Job: the front end of an actuator's body, under 11.1 kN both ways.

Datum is the joint with the motor housing, forward positive. The housing has a 76 mm bore and M8 threads at (±32.5, ±32.5); a 3 mm dowel sits at (36.5, -21.5). A 72 by 2 mm O-ring seals the head in this bore. The rotor's bearing, 58 by 7 mm, lies from -9 to -2 mm, with a wave spring in front. The rod is 30.13 mm across and pushes 109 cm³ of air a stroke past this sealed bearing.

Then follow a rubber stop pad, 40 by 4 mm, with its face at 0; a renewable rod bush, 35 by 16.8 mm; a wiper, 38 by 5 mm at the heel; and a cover ring, 60 mm across, 2 mm deep in the front, with three M3 screws on a 25 mm radius.

Hosts centre on the cover ring, which stands 1.5 mm proud of the front face, and bolt on with four M8 screws on 69 by 36 mm. Washdown, IP67. 400 a year.

Rotor and rod must share one axis, so spigot and bearing seat are cut in a single set-up, and the bush seat is centred on them in the next. I use 6061 square bar, painted white; the body is 83.6 mm across and 29.2 mm long, plus a 9 mm spigot.

The bore steps so that each part goes in from its own side. The pad sits 1 mm deep in a 40.1 mm seat, with a 46 mm room round the rest of it to bulge into. A 31 mm land then backs the bush. Bush, wiper and ring all come out from the front, so wear parts are changed with the motor closed.

A slot 5 mm wide reaches a radius of 33 mm, 4 mm outside the bearing, and lets the air by.

The body bolts sit in corner recesses 10.2 mm deep, which keeps the front face free for the host. The four mounting threads are 15.2 mm deep and carry 2.8 kN each. Only 1.4 mm separates them from the recesses, and 0.9 mm at their countersunk mouths.

The model, in CadQuery:

```python
"""Front head."""

import cadquery as cq

FRAME = 83.6
CORNER_R = 7
EDGE = 0.4
HEAD_L = 29.2
BOLT_AT = 32.5  # the corner holes lie on a circle of 92
NOTCH_W, NOTCH_DEPTH = 18.2, 10.2
M8_CLEAR = 8.5
DOWEL_D = 3
DOWEL_DEPTH = 5.5
DOWEL_AT = (36.5, -21.5)
DOWEL_SLIP_D = DOWEL_D + 0.1  # the motor housing's dowel slips into the head, which its spigot centres
PILOT_H = 1.5
FRONT_PILOT_D = 60
LEAD_IN, SPIGOT_PLAY = 0.6, 0.06
STATOR_D, STATOR_SPIGOT_L = 76, 9
BIG_GROOVE_D = 72.8
BIG_GROOVE_W = 2.7
BIG_GROOVE_AT = 3
NOSE_D = 58
BUMPER_D = 40
BUMPER_T = 4
BUMPER_SEAT = 1
BUSH_D = 35
BUSH_Z = 6
LAND_D = 31
BUMPER_ROOM_D = 46  # the bumper can be squeezed to half before it fills this
AIR_SLOT_W, AIR_SLOT_R, AIR_SLOT_DEPTH = 5, 33, 2  # lets the air that the rod displaces pass the sealed nose bearing
WIPER_D = 38
WIPER_SEAT = 4.4
RING_T = 3.5
RING_CIRCLE_R = 25
RING_THREAD_L = 8
MOUNT_Y, MOUNT_Z, MOUNT_THREAD_L, MOUNT_SINK_D = 69, 36, 15.2, 9


def level(z):
    return cq.Workplane("XY", origin=(0, 0, z))


rear, ring = -STATOR_SPIGOT_L, HEAD_L + PILOT_H - RING_T

spigot = (
    level(rear)
    .circle((STATOR_D - SPIGOT_PLAY) / 2)
    .extrude(STATOR_SPIGOT_L)
    .faces("<Z")
    .edges()
    .chamfer(LEAD_IN)
)
groove = (
    level(-BIG_GROOVE_AT - BIG_GROOVE_W)
    .circle(BIG_GROOVE_D / 2 + 4)
    .circle(BIG_GROOVE_D / 2)
    .extrude(BIG_GROOVE_W)
)
bore = (
    cq.Workplane("XZ")
    .polyline([
        (0, rear),
        (NOSE_D / 2 + EDGE, rear),
        (NOSE_D / 2, rear + EDGE),
        (NOSE_D / 2, 0),
        (BUMPER_ROOM_D / 2 + EDGE, 0),
        (BUMPER_ROOM_D / 2, EDGE),
        (BUMPER_ROOM_D / 2, BUMPER_T - BUMPER_SEAT),
        ((BUMPER_D + 0.1) / 2, BUMPER_T - BUMPER_SEAT),
        ((BUMPER_D + 0.1) / 2, BUMPER_T),
        (LAND_D / 2, BUMPER_T),
        (LAND_D / 2, BUSH_Z),
        (BUSH_D / 2, BUSH_Z),
        (BUSH_D / 2, ring - WIPER_SEAT - EDGE),
        (BUSH_D / 2 + EDGE, ring - WIPER_SEAT),
        (WIPER_D / 2, ring - WIPER_SEAT),
        (WIPER_D / 2, ring - EDGE),
        (WIPER_D / 2 + EDGE, ring),
        (FRONT_PILOT_D / 2, ring),
        (FRONT_PILOT_D / 2, HEAD_L - EDGE),
        (FRONT_PILOT_D / 2 + EDGE, HEAD_L),
        (0, HEAD_L),
    ])
    .close()
    .revolve(360, (0, 0), (0, 1))
)
air_slot = (
    level(rear)
    .center(0, AIR_SLOT_R / 2)
    .slot2D(AIR_SLOT_R, AIR_SLOT_W, 90)
    .extrude(STATOR_SPIGOT_L + AIR_SLOT_DEPTH)
)
# corner recesses for the bolt heads
notches = (
    level(HEAD_L)
    .rarray(2 * BOLT_AT + NOTCH_W, 2 * BOLT_AT + NOTCH_W, 2, 2)
    .rect(2 * NOTCH_W, 2 * NOTCH_W)
    .extrude(-NOTCH_DEPTH)
    .edges("|Z")
    .fillet(NOTCH_W / 2)
)
dowel_hole = level(0).pushPoints([DOWEL_AT]).circle(DOWEL_SLIP_D / 2).extrude(DOWEL_DEPTH)

head = (
    cq.Workplane("XY")
    .rect(FRAME, FRAME)
    .extrude(HEAD_L)
    .edges("|Z")
    .fillet(CORNER_R)
    .faces("<Z or >Z")
    .edges()
    .chamfer(EDGE)
    .union(spigot)
    .cut(groove)
    .cut(bore)
    .cut(air_slot)
    .cut(notches)
    .cut(dowel_hole)
)
head = (
    head.copyWorkplane(level(HEAD_L))
    .rarray(2 * BOLT_AT, 2 * BOLT_AT, 2, 2)
    .hole(M8_CLEAR)
    .copyWorkplane(level(HEAD_L))
    .rarray(MOUNT_Y, MOUNT_Z, 2, 2)
    .cskHole(8, MOUNT_SINK_D, 90, MOUNT_THREAD_L)
    .copyWorkplane(level(ring))
    .polarArray(RING_CIRCLE_R, 30, 360, 3)
    .hole(3, RING_THREAD_L)
)

result = head
```
